Cables cross a robot's base in a round room that is open underneath, and this part closes it against dust and splashes. It fits a machined ring, Ø612 outside, that faces down 11 mm above the floor and has twelve M5 threads on Ø592; inside the threads lies a 3 mm foam gasket in a recess 2 mm deep and Ø580 wide, round an opening of Ø564. Cover and screw heads must stay clear of the floor, it carries only the gasket's push, and 400 are needed a year.

A flat disc is enough, because the ring is already machined and the gasket has its own recess. I cut it by laser from 3 mm S235 and powder-coat it. No press tool is needed.

It is 608 mm across, which leaves 5 mm of steel outside the 5.5 mm screw holes and stays inside the ring. The cover bears on metal at the screws, so the foam is always squeezed from 3 to 2 mm, however hard they are tightened. The twelve screws stand 153 mm apart, and the sheet has to hold the foam down between them.

Sheet and M5 heads together take 3 + 5 = 8 mm of the 11, which leaves 3 mm over the floor. The disc weighs 6.8 kg, so one person can hold it up while starting the screws.

CAD program (OpenSCAD, mm):

```openscad
// Floor cover. Z = 0 is the face that lies against the ring, and Z points down to the floor.

$fn = 96;

CLEARANCE = 5.5;    // M5
FLOOR_D = 608;
FLOOR_PCD = 592;
FLOOR_HOLES = 12;
FIRST_HOLE = 15;
CORNER_R = FLOOR_D / 2 - 1;
THICK = 3;


// A square with round corners.
module frame_of(size, radius) {
    at = size / 2 - radius;
    hull()
        for (x = [-at, at], y = [-at, at])
            translate([x, y])
                circle(radius, $fn = 720);
}


// The flat as the laser or the die cuts it.
module blank() {
    difference() {
        frame_of(FLOOR_D, CORNER_R);
        for (k = [0 : FLOOR_HOLES - 1])
            rotate(FIRST_HOLE + k * 360 / FLOOR_HOLES)
                translate([FLOOR_PCD / 2, 0])
                    circle(d = CLEARANCE);
    }
}


linear_extrude(THICK)
    blank();
```
